- Pin on which a roller arm swings inside a forklift's fork, 56° at every lift.
- Datum: the fork's middle. The fork's outer faces are 120 mm apart. Each side has a reamed 20 mm hole, 11.6 mm long, from the outer face inward.
- The arm runs on two plain bushes, 20 mm bore and 20 long, centred 38 mm left and right of the middle.
- Load: 30 kN across the pin, up to 18.5 kN of it on one bush.
- The pin goes in from the side, and a dealer must be able to take it out with hand tools.
- It may stand out at most 5 mm each side, as the fork enters pallets.
- Dust and some water. 600 a year.

Bending settles the steel. The fork holds the pin 54 mm from the middle and the bush loads it at 38, so 18.5 kN × 16 mm gives about 300 N m. On a 20 mm pin that is some 380 N/mm². Plain carbon steel would be near its yield; tempered 42CrMo4 has room.

The bushes rub on the surface, so the pin is turned from bright bar, induction-hardened and ground to 19.95 mm. That leaves 0.05 mm of play in holes and bushes.

A groove near each end, 19 mm in diameter and 1.3 wide, takes a standard circlip. Pliers and a drift then remove the pin, with no head or thread to seize. The grooves start 0.4 mm outside the fork's faces to absorb the scatter of a welded, painted fork. With 1.7 mm of land outside each groove the pin is 126.8 mm long and stands out 3.4 mm per side. The ends are chamfered for entry.

The part in CadQuery (millimetres):

```python
"""Arm pivot."""

import cadquery as cq

PIN_PLAY = 0.05  # a pin in its bush or reamed hole
CIRCLIP = {16: (1.0, 15.2, 1.1), 20: (1.2, 19, 1.3), 25: (1.2, 23.9, 1.3)}  # DIN 471: thickness, groove, groove's width
CLIP_PLAY, CLIP_LAND = 0.4, 1.7  # the play takes the scatter of a welded, coated fork
FORK_W = 120


def pin_length(d, grip):
    return grip + 2 * (CLIP_PLAY + CIRCLIP[d][2] + CLIP_LAND)


d = 20
grip = FORK_W

_, groove, width = CIRCLIP[d]
near, outside = grip / 2 + CLIP_PLAY, d - PIN_PLAY

pin = cq.Workplane("XY").cylinder(pin_length(d, grip), outside / 2).faces("|Z").edges().chamfer(0.6)

clip_groove = cq.Workplane("XY").workplane(offset=near).circle(d).circle(groove / 2).extrude(width)

result = pin.cut(clip_groove).cut(clip_groove.mirror("XY"))
```
